A carved cabinet door is a solid wooden slab, 498 mm wide, 598 mm high and 22 mm thick, with upright grain. Left alone it cups. Two stiffeners across its rear face, one near the top and one near the bottom, have to keep it flat.

- The door is fitted at 11% moisture and lives between 8 and 12%. Its width changes by 0.26% for each 1%, and the stiffener must not hinder that.
- Free strip on the rear face: from 252 to 278 mm from the door's level centre line, between the carving's piercings, which go right through the slab, and a strike plate. The hinge flanges end lower, at 235 mm.
- Along the width, keep off the 10 mm next to the free edge, where a neighbouring door laps.
- Fixings may enter the slab by 13 mm at most, as its front is carved.
- Two per door, four doors: 2400 a year.

The door wants to change width while the stiffener keeps its length, so only one point may be fixed. A plain countersunk hole near the middle does that. The two outer screws, 194 mm away, sit in slots along the batten with 3 mm of travel each way. The door moves 194 × 0.26% × 3 = 1.5 mm there when it dries to 8%.

The batten is planed acacia, 466 × 20 × 18 mm, with the grain lengthwise for stiffness. At 20 mm wide it fits the free strip and leaves 6 mm beside each slot's 8 mm countersink. A 30 mm screw through 18 mm of batten enters the door by 12 mm.

One end tapers from 18 to 8 mm over the last 48 mm. The taper stops 3 mm before the first slot's countersink, so that screw head keeps a flat seat. The outer edges are eased to 2 mm.

The model, in CadQuery:

```python
"""Batten. Fixed at the middle screw; the slots let the door swell.

x = 0 is the tapered end, 24 mm from the door's free edge.
y = 0 is the batten's middle, 267 mm from the door's level centre line.
z = 0 is the face away from the door.
"""

import cadquery as cq

EASE = 2
CLEAR = 4.5
SINK = 8
SLOT_PLAY = 6
BATTEN_L, BATTEN_W, BATTEN_T, BATTEN_DROP, BATTEN_TAPER = 466, 20, 18, 10, 48
BATTEN_SCREW_X = (58, 252, 446)


def screw_slot(deep, play=SLOT_PLAY, clear=CLEAR, sink=SINK):
    """A countersunk slot, from z = 0 down."""
    head = (
        cq.Workplane("XY")
        .slot2D(play + sink, sink)
        .workplane(offset=(clear - sink) / 2)
        .slot2D(play + clear, clear)
        .loft(ruled=True)
    )
    shank = cq.Workplane("XY").slot2D(play + clear, clear).extrude(-deep)
    return head.union(shank)


taper = (
    cq.Workplane("XZ")
    .polyline([(0, 0), (0, -BATTEN_DROP), (BATTEN_TAPER, 0)])
    .close()
    .extrude(BATTEN_W, both=True)
)

batten = (
    cq.Workplane("XY")
    .box(BATTEN_L, BATTEN_W, BATTEN_T, centered=(False, True, False))
    .translate((0, 0, -BATTEN_T))
    .faces(">Z")
    .edges()
    .fillet(EASE)
    .cut(taper)
    .pushPoints([(BATTEN_SCREW_X[1], 0)])
    .cskHole(CLEAR, SINK, 90)
)
for x in BATTEN_SCREW_X[::2]:
    batten = batten.cut(screw_slot(BATTEN_T).translate((x, 0, 0)))

result = batten
```
